The propeller shaft of our quadcopter runs in two small ball bearings, and their inner rings are a light press fit on it. When the second ring is pressed on, the force must go from ring to ring and not through the balls. Design the piece between them.

Measure from the upper face of the lower bearing. The upper bearing starts at 4.0 mm, set by a spacer between the outer rings. The shaft is 6.006 mm in diameter. The inner rings are 8.9 mm across, and the standing spacer has a bore of 12.8 mm. Allow 1,000 N for pressing. The piece turns with the shaft at up to 4,200 rpm. It must slip on by hand, and weight counts. Make 800 a year.

This is a short tube in pure compression, so its end faces matter most. I turn it from 7075-T6 bar and face it to 4.0 mm, the same length as the spacer between the outer rings. If it were shorter, the balls would take the press force after all.

The bore is 6.1 mm. That slides over the 6.006 mm shaft and still keeps the sleeve nearly central. The outside is 8.2 mm, 0.35 mm inside the edge of the inner rings all round, so it bears only on them and stays well clear of the standing spacer.

The section left is π/4 × (8.2² - 6.1²) = 23.6 mm². Under 1,000 N that is 42 MPa, far below what this alloy bears, so steel would only add weight. Tumbling takes off the burrs that could hold the faces apart.

The part in FreeCAD (millimetres):

```python
"""Motor sleeve. Between the inner rings: it takes the press force past the balls."""

import FreeCAD as App
import Part
from FreeCAD import Vector

MOTOR_SLEEVE = [(3.05, 0), (4.1, 0), (4.1, 4), (3.05, 4)]
profile = MOTOR_SLEEVE

points = [Vector(r, 0, z) for r, z in profile]
face = Part.Face(Part.makePolygon(points + points[:1]))
piece = face.revolve(Vector(0, 0, 0), Vector(0, 0, 1), 360)

result = piece
Part.show(result)
```
